A work basket for two men has a toe board along each long side, so that no tool or foot slips off the floor.

- It fits between two corner posts of 40 × 40 mm with 1,320 mm of clear length, and stands on the floor plate.
- Height at least 150 mm above the floor, by EN 280.
- The floor is thin plate, held near the middle of its long sides. The board must stiffen its edge: up to 1.25 kN at either end, 560 mm from the support.
- Boots kick it, and ribs and rock brush it from outside.
- No sharp upper edge, as men kneel against it.
- 24 a year.

A flat strip 150 mm high would meet the standard, but would bend sideways at the first kick. Hollow section of 40 × 150 × 3 mm in S235 is stiff both ways, as wide as the posts, and rounded at its edges.

It also works as a beam for the thin floor. 1.25 kN at 560 mm is 0.7 kNm. With a section modulus of about 36 cm³ this gives 20 MPa, so the floor's edge hardly moves.

The part is a length of stock section sawn square to 1,320 mm. It has no holes. Its ends are welded to the posts, which also closes them against water, and its lower edge is welded to the floor.

CAD program (FreeCAD, mm):

```python
"""Long toe board."""

import FreeCAD as App
import Part
from FreeCAD import Vector

BASKET = (1100, 1400, 1100)
RAIL_W = 40
TOE = (40, 150, 3)  # w, h, wall


def rounded_bar(w, h, radius, length):
    """A solid bar along x with rounded long edges."""
    bar = Part.makeBox(length, w, h, Vector(0, -w / 2, -h / 2))
    long_edges = [e for e in bar.Edges if e.BoundBox.XLength > length / 2]
    return bar.makeFillet(radius, long_edges)


def hollow(section, length):
    """A length of hollow section along x."""
    w, h, wall = section
    outside = rounded_bar(w, h, 2 * wall, length)
    inside = rounded_bar(w - 2 * wall, h - 2 * wall, wall, length)
    return outside.cut(inside)


BASKET_IN = (BASKET[0] - 2 * RAIL_W, BASKET[1] - 2 * RAIL_W)


def make_long_toe_board():
    return hollow(TOE, BASKET_IN[1])


result = make_long_toe_board()
Part.show(result)
```
